- Passes a child's finger push to a small switch inside a closed case.
- Datum: the circuit board's top, on the switch's axis, Z up.
- Switch: body 6 × 6 mm up to Z 3.45; round actuator 3.5 mm across, top at Z 5.0, stroke 0.25 mm.
- Case: top wall from Z 7.4 to 9.0 with a 6.8 mm round opening. The case closes from both sides, on a seam through the axis.
- It must be easy to feel from above, must not fall out or jam, and must not press the switch by itself.
- It is laid on the switch before the case closes.
- Push: up to 30 N. Indoor use.
- Need: 60,000 a year.

A loose cap resting on the actuator needs no spring or fixing, because the switch returns it. It is an ABS moulding, round throughout and parted at its flange.

The cap runs from Z 4.3 to 10.0, so it stands 1 mm proud of the case. Its 6.4 mm stem has 0.2 mm play all round in the opening. An 8.4 mm flange below the wall keeps it captive, with its top 0.5 mm under the wall so that the cap never preloads the switch.

Underneath, a 3.8 mm socket 0.7 mm deep fits over the actuator. If the cap rides up by its full 0.5 mm, 0.2 mm of the socket's flared mouth still keeps it over the actuator. The rim clears the switch's body by 0.85 mm at rest and 0.6 mm when pressed, so the stroke is never blocked. A narrower bore above the socket keeps the top to 1.4 mm thick.

The part in FreeCAD (millimetres):

```python
"""Power button. A loose cap on the switch's actuator; its rim stays 0.6 above the switch when pressed, and its flange keeps it captive.
The origin is on the switch's axis at the cap's foot, 4.3 above the board's top; Z is up."""

import FreeCAD as App
import Part
from FreeCAD import Vector

WALL = 1.4  # the cap's top
CASE_HIGH = 40
CASE_MID = 8
CASE_WALL = 1.6
CASE_TOP = CASE_MID + CASE_HIGH / 2
LEAD_SMALL = 0.3
BOARD_THICK = 1.2
BOARD_AT = 17.8
BOARD_TOP = BOARD_AT + BOARD_THICK
BUTTON_D = 6.4
BUTTON_FLANGE = 8.4
BUTTON_PLAY = 0.5
BUTTON_SOCKET = 0.7
SWITCH_STEM = 3.5
SWITCH_HIGH = 5
BUTTON_FOOT = BOARD_TOP + SWITCH_HIGH - BUTTON_SOCKET

under, top = CASE_TOP - CASE_WALL - BUTTON_PLAY - BUTTON_FOOT, CASE_TOP + 1 - BUTTON_FOOT
stem = SWITCH_STEM / 2 + 0.15
points = [(stem + LEAD_SMALL, 0), (BUTTON_D / 2 - 0.2, 0), (BUTTON_D / 2 - 0.1, under - 1), (BUTTON_FLANGE / 2, under - 1), (BUTTON_FLANGE / 2, under),
          (BUTTON_D / 2, under), (BUTTON_D / 2 - 0.05, top - 0.4), (BUTTON_D / 2 - 0.45, top), (0, top), (0, top - WALL),
          (stem - 0.8, top - WALL), (stem - 0.7, BUTTON_SOCKET), (stem, BUTTON_SOCKET), (stem, LEAD_SMALL)]
profile = Part.Face(Part.makePolygon([Vector(x, 0, z) for x, z in points + points[:1]]))
part = profile.revolve(Vector(0, 0, 0), Vector(0, 0, 1), 360)

result = part
Part.show(result)
```
